A toy space station has a wing on each side that a child twists by hand and may use to lift the whole toy.

Datum: the floor of the socket's mouth, x outward along its level axis, mm.

- Mouth: 6.2 across, 2 deep outward of the datum.
- Guide bore: 4.8 tapering, from the datum 9 inward.
- Seat: a rib from 18 to 19.6 inward, bore 4.4. Behind it is free space.
- The hull's widest edge lies at x 4.5, and the wing must turn past it.
- Reach at most x 69.5. The tip should hang about 3° low.
- Load: 1.3 N at the tip. The wing stays at any twist and does not pull out in play.
- It should look like a solar array, but carries no current.
- Pushed in without tools. 200,000 a year.

Bending and friction are kept apart. A solid 4.6 mm shank fills the guide and takes the bending. Beyond it two prongs, split by a 1.2 mm slit, stand 0.3 mm wider than the seat and hold the twist. Barbs spring out 0.3 mm behind the rib, with 0.3 mm of end play.

The stem outside is 4.4 mm thick: 1.3 N x 68 mm / 8.4 mm³ = 11 MPa, against about 40 for ABS at yield.

The plate is 64 x 29.6 x 1.4 mm and starts at x 5.5, 1 mm clear of the hull. A 3.2 mm wide spar carries the stem's load 20 mm into it, and a narrow spar and five cross ribs stiffen the rest. The 3.2° droop is moulded in at the root, since the socket is level.

Injection moulding also gives the array pattern, 0.15 mm deep, without a printed sheet.

The model, in CadQuery:

```python
"""Wing. The face of the stem's collar is the origin, and the wing reaches along +x."""

from math import radians, tan
import cadquery as cq

WALL = 1.4
DRAFT, RIB_DRAFT = 1.0, 0.6
PRELOAD, PRONG_SEAT, PRONG_SLIT = 0.3, 1.6, 1.2  # the prongs of a swivel stand this much wider than their seat, and bear on this length
BARB, BARB_L = 0.3, 2.4
BARB_PLAY = 0.3  # end play between a barb and the back of its seat, so that it always springs out
PLAY = 0.2
WING_SEAT_X = 48
WING_DROOP = 3.2  # moulded in at the plate's root, as side cores draw level
WING_ROOT_X, WING_TIP_X = 53.5, 117.5
WING_W, WING_T, WING_CORNER = 29.6, 1.4, 2
WING_RIBS, WING_RIB_PITCH, WING_RIB_H = 5, 12.6, 1.2
GRID_L, GRID_W, GRID_CELLS, GRID_ROWS = 56, 25, 26, 2
GRID_LINE, GRID_DEPTH = 0.5, 0.15  # the cells of the wings are a moulded relief, and give no current
STEM_D = 4.4
WING_SWIVEL = (4.6, 9, 9)  # diameter, length of the solid shank that takes the wing's bending, length of the prongs up to their seat
WING_COLLAR = (5.6, 0.5, 1.5)  # diameter, length, length with its cone
ROOT_SPAR = (20, 3.2, 1.45)  # carries the stem on under the plate
MAST_D = 9.6


def lean(height, angle=DRAFT):
    return height * tan(radians(angle))


def slit(end, width, depth):
    """A springing slit along y, cut along z from the end of a peg, this deep."""
    return (
        cq.Workplane("XZ")
        .center(0, end)
        .slot2D(2 * depth, width, 90)
        .extrude(MAST_D / 2, both=True, taper=-DRAFT)
    )


def shank_r(swivel, depth):
    return swivel[0] / 2 - lean(depth, RIB_DRAFT)


def socket_depth(swivel):
    return swivel[1] + swivel[2] + PRONG_SEAT


def swivel_peg(swivel):
    """It points down from z = 0: a solid shank, then two long prongs that spring along x.
    Land and barb are oval, so that only their crowns touch the seat, and the barb's square ledge springs out behind it."""
    _, solid, prong = swivel
    seat, end = solid + prong, socket_depth(swivel) + BARB_PLAY
    land, across = shank_r(swivel, seat) + (PLAY + PRELOAD) / 2, shank_r(swivel, end) - 0.15
    rounds = [(depth, shank_r(swivel, depth), shank_r(swivel, depth)) for depth in (0, solid)]
    ovals = [(seat - 1, shank_r(swivel, seat - 1), across), (seat, land, across), (end, land, across), (end + 0.02, land + BARB, across),
             (end + 0.4, land + BARB, across), (end + BARB_L, across - 0.1, across - 0.3)]
    sections = [cq.Workplane(origin=(0, 0, -depth)).ellipse(*radii).val() for depth, *radii in rounds + ovals]
    peg = cq.Workplane(obj=cq.Solid.makeLoft(sections, True))
    return peg.cut(slit(-end - BARB_L, PRONG_SLIT, end + BARB_L - solid))


def block(centre, width, length, height, taper=DRAFT):
    """A drafted block that grows from the middle of its base, downward if its height is negative."""
    return (
        cq.Workplane(origin=centre)
        .rect(width, length)
        .workplane(offset=height)
        .rect(width - 2 * lean(abs(height), taper), length - 2 * lean(abs(height), taper))
        .loft()
    )


def wing_plate():
    """The plate with its cell grid and ribs; its root edge is at x = 0."""
    length = WING_TIP_X - WING_ROOT_X
    plate = (
        cq.Workplane()
        .box(length, WING_W, WING_T)
        .edges("|Z")
        .fillet(WING_CORNER)
        .faces("|Z")
        .edges()
        .fillet(WING_T * 0.35)
        .faces(">Z")
        .workplane(origin=(0, 0, 0))
        .rarray(GRID_L / GRID_CELLS, GRID_W / GRID_ROWS, GRID_CELLS, GRID_ROWS)
        .rect(GRID_L / GRID_CELLS - GRID_LINE, GRID_W / GRID_ROWS - GRID_LINE)
        .cutBlind(-GRID_DEPTH)
    )
    for i in range(WING_RIBS):
        x = (i - (WING_RIBS - 1) / 2) * WING_RIB_PITCH
        plate = plate.union(block((x, 0, -WING_T / 2), WALL, WING_W - 2, -WING_RIB_H, 10))
    plate = plate.union(block((-1, 0, -WING_T / 2), length - 4, 2, -WING_RIB_H - 0.1, 10))  # spar
    plate = plate.union(block(((ROOT_SPAR[0] - length) / 2 + 0.6, 0, -WING_T / 2), *ROOT_SPAR[:2], -ROOT_SPAR[2], 10))
    return plate.translate((length / 2, 0, 0))


root = WING_ROOT_X - WING_SEAT_X
plate = wing_plate().rotate((0, 0, 0), (0, 1, 0), WING_DROOP).translate((root, 0, 0))

collar_d, collar_l, cone_end = WING_COLLAR
stem = [(root + 1.6, 0), (root + 1.6, STEM_D / 2 - 1), (root + 0.6, STEM_D / 2), (cone_end, STEM_D / 2)]
stem = (
    cq.Workplane()
    .polyline([*stem, (collar_l, collar_d / 2), (0, collar_d / 2), (0, 0)])
    .close()
    .revolve(360, (0, 0, 0), (1, 0, 0))
)

peg = cq.Workplane(obj=swivel_peg(WING_SWIVEL).val().moved(cq.Plane.named("YZ").location))

result = plate.union(stem).union(peg)
```
